The beam joins a central swinging column to an upright tube that carries a tilt drive and a lamp.

- Datum: the swing axis and the floor.
- Column: a vertical flat 45 mm from the axis, 63 mm wide, from 467 to 604 mm high.
- Upright tube: a vertical face 430 mm from the axis, 80 mm wide over rounded corners of 8 mm radius, so 64 mm flat, from 1074 to 1216 mm high.
- Both neighbours are mild steel.
- Two M8 socket screws in the table below, 67 mm out and 18 mm to each side, must be tightened from above with a 6 mm key once the beam is in place.
- Two clips for a 15 mm cable bundle sit on one side, about halfway up, each on an M4 screw.
- Load: 35 kg centred 450 mm from the axis; 32 N m sideways when the arm lies level, 170 N m at the drive's peak.
- Sideways turn at the top under 32 N m: at most 0.03 deg.
- 2 a year.

Stiffness matters more than strength here. A straight box tube in mild steel, 60 x 60 x 4 mm, runs between the two flats at 32 deg from vertical. It is 727 mm long. Sixty millimetres is the widest size that the column's 63 mm flat accepts, and on each side of the upper face it leaves 2 mm of flat before the rounded corner. A 4 mm fillet weld still fits there, as the corner falls away by only 0.3 mm under it.

The weight bends the foot with 35 x 9.81 x 0.405 = 139 N m, about 10 N/mm2 in the full tube and 12 across the key's holes. The level arm turns the top by 32 N m x 727 mm / (210 GPa x 0.436e6 mm4) = 0.00025 rad, or 0.015 deg, if all of it bends the tube. Part of it twists the tube instead, which brings the turn to about 0.017 deg.

Both ends are cut parallel, 58 deg from square, so the saw keeps one setting. Each end's footprint is 60 / sin 32 = 113 mm tall and fits its face.

The beam covers the two table screws. Vertical 8 mm holes through its upper and lower walls let the key pass straight through. Two M4 threads in one side wall take the cable clips.

The part in OpenSCAD (millimetres):

```openscad
/*
Carrier beam.

The origin is the middle of its foot on the column's flat, 45 from the swing axis and 529 above the floor.
z runs up along the tube, and y points out of its upper face.
*/

$fn = 96;

CLIP_SCREW = 17;
CLIP_THREAD = 4;
KEY_HOLE = 8;
SLEW_BOLT_R = 69.5;
SLEW_CLOCK = 15;
COLUMN_FLAT = 45;  // from the swing axis
CARRIER_BOX = [60, 60, 4];  // wide, high, wall
CARRIER_LEAN = 32;  // from the vertical
CARRIER_TOP = 430;  // from the swing axis
BEAM_CLIPS_AT = [[3, 370], [3, 446]];  // across the sloping beam's side, and along it
eps = 0.01;

w = CARRIER_BOX[0];
h = CARRIER_BOX[1];
wall = CARRIER_BOX[2];
length = (CARRIER_TOP - COLUMN_FLAT) / sin(CARRIER_LEAN);
spare = 2 * max(CARRIER_BOX);

module rounded_rectangle(w, h, r) {
    offset(r = r) square([w - 2 * r, h - 2 * r], center = true);
}

module tube() {
    translate([0, 0, -spare])
        linear_extrude(length + 2 * spare)
            difference() {
                rounded_rectangle(w, h, 2 * wall);
                rounded_rectangle(w - 2 * wall, h - 2 * wall, wall);
            }
}

// The beam's side view, with both ends upright when the beam leans
module between_ends() {
    y = h / 2 + 1;
    rise = y / tan(CARRIER_LEAN);
    rotate([90, 0, 90])
        linear_extrude(w + 2, center = true)
            polygon([[-y, -rise], [y, rise], [y, length + rise], [-y, length - rise]]);
}

// The tapped hole under the tab of each P-clip
module clip_threads() {
    for (spot = BEAM_CLIPS_AT)
        translate([w / 2 - wall - eps, spot[0] + CLIP_SCREW, spot[1]])
            rotate([0, 90, 0])
                cylinder(d = CLIP_THREAD, h = wall + 2 * eps);
}

// The beam stands over two of the slew ring's bolts; a key reaches them through it
module key_holes() {
    for (angle = [SLEW_CLOCK, -SLEW_CLOCK]) {
        u = SLEW_BOLT_R * cos(angle);
        v = SLEW_BOLT_R * sin(angle);
        translate([v, 0, (u - COLUMN_FLAT) / sin(CARRIER_LEAN)])
            rotate([-CARRIER_LEAN, 0, 0])
                cylinder(d = KEY_HOLE, h = 2 * (h / 2 / sin(CARRIER_LEAN) + 8), center = true);
    }
}

difference() {
    intersection() {
        tube();
        between_ends();
    }
    clip_threads();
    key_holes();
}
```
